Between a motor's copper wires and its earthed steel core there must be insulation in every slot. The wires are drawn in along it by machine.

- Slot, from the motor's axis: straight, 65 long, from radius 39 to radius 53.5. It widens from 6.8 to 12.0, with R2 in its outer corners.
- The core's edges at both ends are sharp from the press.
- A separate wedge closes the mouth; its legs reach to radius 43 and lap the inside of this part.
- The wires need 64 mm² of the slot's 135, and will not pack much beyond 70%.
- The supply is 325 V DC. The copper may reach 130 °C. Resin fills the slot afterwards.
- 18 a motor, 54,000 a year.

One U-shaped piece covers both sides and the bottom without a seam. I cut it to length from preformed PET strip, so no one folds 54,000 liners by hand. PET insulates 325 V easily at this thickness, but 130 °C is about its limit for lasting use, so there is no reserve in temperature.

- The wall is 0.35 thick. Round about 38 mm of slot it takes 13.3 mm², a tenth of the area, and the wires still have room.
- It lies 0.03 off the steel, so it slides in, and its corners follow the slot's R2.
- It is 69 long. The 2 mm that stand out at each end keep the wires off the core's sharp edges.
- Its sides start at radius 39.1, so the wedge's legs lap them by nearly 4 mm and leave no open path to the steel.

The part in CadQuery (millimetres):

```python
"""Slot liner."""

from math import cos, radians, tan
import cadquery as cq

SHEET_T = 0.5
SHEETS = 130
STACK_L = SHEETS * SHEET_T
SLOTS = 18
SLOT_IN = 39
SLOT_OUT = 53.5
SLOT_R = 2
TOOTH = 6.8
SLOT_ANGLE = 360 / SLOTS
LINER_T, LINER_OUT, LINER_PLAY = 0.35, 2, 0.03


def slope(angle):
    return tan(radians(angle))


def slot_side(r, inset=0):
    """Half the width of a stator slot at that radius; the teeth are parallel."""
    return r * slope(SLOT_ANGLE / 2) - (TOOTH / 2 + inset) / cos(radians(SLOT_ANGLE / 2))


def slot_corners(start, inset=0):
    """Sides and bottom of the slot on +x, from the radius start."""
    end = SLOT_OUT - inset
    a, b = slot_side(start, inset), slot_side(end, inset)
    return [(start, -a), (end, -b), (end, b), (start, a)]


LINER_L = STACK_L + 2 * LINER_OUT
LINER_START = SLOT_IN + 0.1
LINED = LINER_PLAY + LINER_T


def slot_fill(inset):
    """The slot's space over the liner's length, rounded at the bottom."""
    return (
        cq.Workplane("XY")
        .polyline(slot_corners(LINER_START, inset))
        .close()
        .extrude(LINER_L / 2, both=True)
        .edges("|Z")
        .edges(">X")
        .fillet(SLOT_R - inset)
    )


result = slot_fill(LINER_PLAY).cut(slot_fill(LINED))
```
